A robot's shoulder reducer hangs under a flat plate from this bracket, 180 a year. Take the shoulder axis as datum, y up, and z from the arm's middle plane toward the motor. The plate's underside is at y = 78, with holes for M8 screws at x = ±64 and ±88, z = 44, and for 8 mm dowels at x = ±76, z = 54. The reducer has a 110 mm pilot from z = 22 to 44, then a 145 mm flange with eight M5 screws on 135 mm, the first 22.5° from the x axis. The arm fills z = −19 to 19. A damper under the plate at x = −88, z = 0 is 47 mm high and swells to 68 mm. A 6 mm pin through the arm enters at (82.7, −27.9). A cover of 101.5 mm inside radius encloses everything below. Peak torque is 540 N m; a crash pulls the arm down with 23 kN.

The crash load sets the fixing. It acts in the arm's plane, so the bracket tilts about its rear edge at z = 64, only 20 mm behind the screws: 23 kN × 64 / (4 × 20) = 18 kN a screw. An M8 of class 12.9 yields near 40 kN. The threads are 24 mm deep, as they are cut in aluminium.

The block is milled from 6061-T6 plate, 40 mm thick from z = 24 to 64, which clears the arm by 5 mm. Below, it is round at R101 to fit the cover. A 148 mm recess takes the reducer's flange against a 20 mm seat with the 110 mm bore. Only 4 mm of metal remains over the recess at its crown, so the M8 holes stand 64 mm and more out, where the recess has fallen away.

A 70 mm hollow, 47 mm deep, gives the swollen damper room and leaves 5 mm to the nearest M8. Pilot, recess and top face are cut in one set-up, which keeps the axis parallel to the plate.

The part in CadQuery (millimetres):

```python
"""Drive bracket."""

import math
import cadquery as cq


def sin(a): return math.sin(math.radians(a))


def cos(a): return math.cos(math.radians(a))


def tan(a): return math.tan(math.radians(a))


def polar(r, a): return r * cos(a), r * sin(a)


def circle_of(d, count, first=0): return [polar(d / 2, first + 360 * k / count) for k in range(count)]


def turned(a, r, t): return r * cos(a) - t * sin(a), r * sin(a) + t * cos(a)


SHOULDER_Z = 1278
LEAD = 0.5  # lead-in of bores and spigots
DRIVEN, SLIP = -0.03, 0.05  # on the diameter: a reamed hole about its pressed-in dowel, and the bore about the reducer's pilot
PLATE_Z = 1356
AXIS_DROP = PLATE_Z - SHOULDER_Z
BRACKET_R, BRACKET_Z, BRACKET_T, BRACKET_SEAT, BRACKET_RECESS = 101, 24, 40, 20, 148
BRACKET_SCREWS, BRACKET_DOWELS = [(x, 44) for x in (-88, -64, 64, 88)], [(-76, 54), (76, 54)]  # x and z
ARM_CRANK = 5
ZERO_D, ARM_ZERO = 6, (80, -35)  # a mastering pin passes through the arm into the bracket when the arm is level
BRACKET_ZERO = turned(ARM_CRANK, *ARM_ZERO)
HEEL_BUFFER_H = 47
HEEL_BUFFER_AT = (-88, 0)
HEEL_BUFFER_ROOM = 70
REDUCER_PILOT, REDUCER_SCREWS = 110, circle_of(135, 8, 22.5)
PITCH = {3: 0.5, 4: 0.7, 5: 0.8, 6: 1, 8: 1.25, 10: 1.5, 12: 1.75, 16: 2}
CORE = {3: 2.5, 4: 3.3, 5: 4.2, 6: 5, 8: 6.8, 10: 8.5, 12: 10.2}


def turned_shape(*points):
    """A turned shape from its radii and heights."""
    return cq.Workplane("XZ").polyline(points).close().revolve(360, (0, 0), (0, 1))


def stepped(*steps):
    """The outline (r, z) of a row of diameters, each (d, from, to)."""
    return [point for d, start, end in steps for point in ((d / 2, start), (d / 2, end))]


def seat(d, depth):
    """A bore with its lead-in, down from z = 0."""
    return turned_shape((0, 0), (d / 2 + LEAD, 0), (d / 2, -LEAD), (d / 2, -depth), (0, -depth))


def blind_thread(m, depth):
    """A tapped hole down from z = 0, drilled two pitches deeper."""
    floor = -depth - 2 * PITCH[m]
    return turned_shape((0, 0), *stepped((m, 0, -depth), (CORE[m], -depth, floor)), (0, floor - CORE[m] / 2 / tan(70)))


BRACKET_TAPPED, BRACKET_REAMED = 24, 12

bracket = (
    cq.Workplane("XY", origin=(0, 0, BRACKET_Z))
    .moveTo(-BRACKET_R, 0)
    .threePointArc((0, -BRACKET_R), (BRACKET_R, 0))
    .lineTo(BRACKET_R, AXIS_DROP)
    .lineTo(-BRACKET_R, AXIS_DROP)
    .close()
    .extrude(BRACKET_T)
    .cut(seat(BRACKET_RECESS, BRACKET_T - BRACKET_SEAT).translate((0, 0, BRACKET_Z + BRACKET_T)))
    .cut(seat(REDUCER_PILOT + SLIP, BRACKET_SEAT).translate((0, 0, BRACKET_Z + BRACKET_SEAT)))
)

screw_holes = cq.Workplane("XY", origin=(0, 0, BRACKET_Z)).pushPoints(REDUCER_SCREWS).circle(5 / 2).extrude(BRACKET_T)
bracket = bracket.cut(screw_holes)

tapped = blind_thread(8, BRACKET_TAPPED).rotate((0, 0, 0), (1, 0, 0), -90)
for x, z in BRACKET_SCREWS:
    bracket = bracket.cut(tapped.translate((x, AXIS_DROP, z)))

reamed = seat(8 + DRIVEN, BRACKET_REAMED).rotate((0, 0, 0), (1, 0, 0), -90)
for x, z in BRACKET_DOWELS:
    bracket = bracket.cut(reamed.translate((x, AXIS_DROP, z)))

zero_hole = seat(ZERO_D, BRACKET_REAMED).rotate((0, 0, 0), (1, 0, 0), 180)
bracket = bracket.cut(zero_hole.translate((*BRACKET_ZERO, BRACKET_Z)))

heel_buffer_room = (
    cq.Workplane("XZ", origin=(HEEL_BUFFER_AT[0], AXIS_DROP, HEEL_BUFFER_AT[1]))
    .circle(HEEL_BUFFER_ROOM / 2)
    .extrude(HEEL_BUFFER_H)
)
bracket = bracket.cut(heel_buffer_room)

result = bracket
```
